A round part is lowered between a gripper's fingers and must stop at a set depth. Two bars under one finger do this, one each side of centre. Design the front one.

The origin is its M3 screw's axis, at the underside of the finger's plate; x is positive away from the opposite jaw, y towards the gripper's centreline. The screw comes down from above and reaches 4.5 mm below the plate.

- The finger's leg stands at x = 6, with a 1 mm radius in its corner. The finger's side is at y = −4.
- The opposite jaw's post slides past at y = 5.
- The opposite finger's plate slides over the bar at the same level as ours, reaching x = −10 when the fingers meet. Its leg is then at x = −26.
- The gripper's head lies 11 mm down.

With the jaws open the part's centre is at x = −17.9, and the part must not tip. The two bars share 20 N. Volume is 1,500 a year.

To keep the part from tipping, the bar must reach past its centre even with the jaws open. It ends at x = −19.7, which is 1.8 mm beyond, or 1.3 mm up to the end's chamfer, and still clears the opposite leg by 6 mm when the fingers meet.

The opposite finger has to slide over it, so the working face lies 1.2 mm below the plate. Only a 7 mm pad at the screw rises to touch the finger. The bar's heel, at x = 4.8, stops just short of the corner radius.

It is 7 mm wide but set 1 mm towards the centreline. That brings it further under the part and leaves 0.5 mm to the passing post.

The load is small: 10 N at 19.7 mm from the screw gives 197 / 33 = 6 MPa across the screw's hole. Aluminium is ample, milled from bar and anodised black. The screw threads straight into the bar, and the free edges are chamfered 0.5 mm.

The part in CadQuery (millimetres):

```python
"""Front bar."""

import cadquery as cq

BAR_L, BAR_W, BAR_H, BAR_HEEL, BAR_OFFSET, BAR_PAD_L, BAR_STEP = 24.5, 7, 7, 4.8, 1, 7, 1.2
BAR_EDGE, BAR_RUN_OUT = 0.5, 2.1

bar = (
    cq.Workplane("XY", origin=(BAR_HEEL - BAR_L, BAR_OFFSET, -BAR_H))
    .box(BAR_L, BAR_W, BAR_H - BAR_STEP, centered=(False, True, False))
    .edges("|Z and <X")
    .chamfer(BAR_EDGE)
    .faces("<Z")
    .edges()
    .chamfer(BAR_EDGE)
    .faces(">Z")
    .edges("not >X")
    .chamfer(BAR_EDGE)
)
pad = cq.Workplane("XY", origin=(BAR_HEEL - BAR_PAD_L, BAR_OFFSET, -BAR_STEP)).box(
    BAR_PAD_L, BAR_W, BAR_STEP, centered=(False, True, False)
)
# the chamfers end short of the pad
run_out = cq.Workplane(
    "XY", origin=(BAR_HEEL - BAR_PAD_L - BAR_RUN_OUT, BAR_OFFSET, -BAR_STEP - BAR_EDGE)
).box(BAR_PAD_L + BAR_RUN_OUT, BAR_W, BAR_EDGE, centered=(False, True, False))
hole = cq.Workplane("XY").circle(3 / 2).extrude(-BAR_H)

result = bar.union(run_out).union(pad).cut(hole)
```
